Four of these join an upright metal strap to a wooden shelf, and the strap carries a robot's camera head. We need four a year.

The datum is the line where the shelf's top meets the plane of the strap's face, at 90°. The strap itself ends 5 mm above the shelf, so the brackets alone hold it up. One M3 screw goes through the shelf 12 mm from that line, and another through the strap 12 mm above it.

When the head's servo stalls, two of the four may have to take it alone. Each then sees 8.2 N at the strap screw, square to the strap. The head must not visibly rock. Indoor use.

At 8.2 N, 12 mm above the shelf, the moment is 98 N mm. A folded angle in 1.5 mm DC01 steel takes that easily, and steel is about three times as stiff as aluminium at the same thickness. It is laser cut, bent to a 1.5 mm inside radius and zinc plated against rust.

Both legs are 14 mm wide and 19 mm long, with a 3.4 mm hole at 12 mm. The round ends follow the holes and leave 5.3 mm of metal around them. Both legs are alike, so the bracket can't be fitted the wrong way up.

The foot is weakest across its hole, where 10.6 mm of width remains: 98 N mm gives about 25 MPa, against a yield of at least 140 MPa.

CAD program (CadQuery, mm):

```python
"""Corner bracket."""

import cadquery as cq

SHEET = 1.5
BEND_R = 1.5
M3_HOLE = 3.4
CORNER_W = 14
CORNER_BOLT = 12


def angle(along, up):
    """The section of a bent angle: its outer faces lie on the two axes."""
    outer_r = BEND_R + SHEET
    return (
        cq.Workplane("XZ")
        .moveTo(outer_r, 0)
        .lineTo(along, 0)
        .lineTo(along, SHEET)
        .lineTo(outer_r, SHEET)
        .tangentArcPoint((SHEET, outer_r), relative=False)
        .lineTo(SHEET, up)
        .lineTo(0, up)
        .lineTo(0, outer_r)
        .tangentArcPoint((outer_r, 0), relative=False)
        .close()
    )


leg = CORNER_BOLT + CORNER_W / 2
bracket = angle(leg, leg).extrude(CORNER_W / 2, both=True)
for plane in ("XY", "ZY"):
    bracket = bracket.intersect(
        cq.Workplane(plane)
        .slot2D(2 * CORNER_BOLT + CORNER_W, CORNER_W)
        .pushPoints([(CORNER_BOLT, 0)])
        .circle(M3_HOLE / 2)
        .extrude(leg, both=True)
    )

result = bracket
```
